A mobile robot pedestal stands on this plate, which ties its column to five castors and is the only ballast. From the column's axis, with y to the rear, the castors' M10 stems go to (0, -340), (±355, -80) and (±126, 440) mm, each wheel trailing 30 mm. The 90 mm square column has four M12 threads in a 45 mm square. A cabinet stands on two feet, held by M6 screws at x = -165 and 145, y = -175 and -125 mm. A cable with a 28 mm plug comes down inside the column and goes up again at (105, -28). The plate is part of the protective earth: an M4 earth stud is welded on its top at (-110, 10), and the column is earthed through its screws. Everything above weighs at least 52 kg with payload, centred on the column but for the stretched arm, which adds 104 N m of tilt. With that, a push of 120 N at 1.1 m height mustn't tip the stand. One person rolls the stand, so keep the plate under 60 kg, and within 0.85 x 1.15 m. Yearly number: 3,000.

The push asks 120 × 1.1 = 132 N m on top of the arm's 104. The nearest line between two castors lies 274 mm from the column's axis, or 244 mm with the wheels trailing inward. That calls for at least 47 kg of plate.

The outline follows the castors and covers 0.45 m². In 15 mm steel it weighs 53 kg and leaves 147 N m; 12 mm would weigh 42 kg and leave 122, too little. Aluminium would have to be 39 mm thick.

Strength follows by itself. Even the whole 1,040 N on one side castor, 0.32 m from the column, gives about 35 MPa over a 250 mm width.

S235 is laser cut flat, which gives the angular outline at no extra cost, then drilled and tapped for castors and cabinet. The column's screws pass from below through 13.5 mm holes. Two 30 mm holes let the cable's plug through. Powder coating protects it. The earth stud is welded on first; the stud, the tapped holes and the seats under the heads of the column's screws are masked, since paint would clog the threads and break the earth.

The part in CadQuery (millimetres):

```python
"""Floor plate."""

import cadquery as cq

CLEAR = {12: 13.5}
CASTOR_STEM = 10
FLOOR_T = 15
FLOOR_HALF = [(126, -418), (190, -310), (260, -310), (388, -85), (339, 0), (305, 0), (138, 270), (194, 367), (62, 595)]
FLOOR_CASTORS = [(0, -340), (355, -80), (-355, -80), (126, 440), (-126, 440)]
FLOOR_CABLE_HOLES = [(0, 0), (105, -28)]
FLOOR_CABLE_HOLE = 30  # the cable's plug passes these holes
COLUMN_PITCH = 45
CABINET_X, CABINET_Y = -10, -50
SKID_X = 155
SKID_SCREWS = (-125, -75)


def floor_outline():
    return FLOOR_HALF + [(-x, y) for x, y in FLOOR_HALF[::-1]]


def skid_screws():
    return [(CABINET_X + side * SKID_X, CABINET_Y + y) for side in (-1, 1) for y in SKID_SCREWS]


plate = (
    cq.Workplane("XY")
    .polyline(floor_outline())
    .close()
    .extrude(FLOOR_T)
    .edges("|Z")
    .fillet(3)
    .faces(">Z")
    .workplane(origin=(0, 0, FLOOR_T))
    .rarray(COLUMN_PITCH, COLUMN_PITCH, 2, 2)
    .hole(CLEAR[12])
    .pushPoints(FLOOR_CASTORS)
    .hole(CASTOR_STEM)
    .pushPoints(skid_screws())
    .hole(6)
    .pushPoints(FLOOR_CABLE_HOLES)
    .hole(FLOOR_CABLE_HOLE)
)

result = plate
```
